Design a stiffener for the underside of a transformer's flat steel cover, 6.35 thick. Each cover has two, on lines 109 in front of its middle and 64 behind it; that makes 400 a year.

Both run between two cross beams, 50.8 deep, whose facing sides are 895.55 apart. Room across each line is 24, between bushings, cover insert and tap switch. Nothing may hang lower than 65.

Loads on each:
- Oil at 0.35 bar lifts a strip of cover about 200 wide: 7 N/mm.
- The crane's slings pull the beams toward each other. Take them at 45° with 18.3 kN upright on each lug, so 9.2 kN of thrust per stiffener.

The two beams and two stiffeners enclose a rectangle under the cover. Gas that collects there must still find its way out along the cover to a gas relay. The part lives in oil, up to 100 °C.

Two jobs set the shape: a strut between the beams, and a beam that holds the cover flat. A plate on edge does both. It is S235, welded to cover and beams, and laser-cut because the outline has notches.

It is 895.55 long, so it bears on both beams, 50 deep and 12.7 thick, within the 24 of room.

Gas lies directly under the cover, and a plain edge would trap it in the rectangle. The upper edge therefore has three notches, 80 long and 8 deep, at the middle and 190 to each side. The upper corners are clipped by 8, which opens a way beside each beam too.

The middle notch lies where bending is greatest and leaves 42 of depth. Without any help from the cover, the stress there is 7 x 895²/8 / (12.7 x 42²/6) = 188 MPa. The slings add 9200 / (12.7 x 42) = 17 MPa. Together that stays below the yield of 235.

CAD program (OpenSCAD, mm):

```openscad
// Cover rib. Holds the cross beams apart against the slings, and the cover flat against the oil.
// Drawn lying flat: the edge under the cover is on y = 0, with its middle at x = 0; the depth runs toward -y, the thickness along z.

$fn = 96;

HANGER_X = 470;
BEAM = [44.45, 470, 50.8];
COVER_RIB = [2 * HANGER_X - BEAM[0], 50, 12.7];
GAS_WAY = [80, 8];
GAS_WAY_XS = [-190, 0, 190];
COVER_RIB_CLIP = 8;
length = COVER_RIB[0];
thickness = COVER_RIB[2];
gas_ways = GAS_WAY_XS;

module blank() {
    polygon([
        [-length / 2, -COVER_RIB[1]],
        [length / 2, -COVER_RIB[1]],
        [length / 2, -COVER_RIB_CLIP],
        [length / 2 - COVER_RIB_CLIP, 0],
        [-length / 2 + COVER_RIB_CLIP, 0],
        [-length / 2, -COVER_RIB_CLIP]
    ]);
}

module slot(overall, r) {
    hull()
        for (side = [-1, 1])
            translate([side * (overall / 2 - r), 0])
                circle(r);
}

module web() {
    linear_extrude(thickness)
        difference() {
            blank();
            for (x = gas_ways)
                translate([x, 0])
                    slot(GAS_WAY[0], GAS_WAY[1]);
        }
}

web();
```
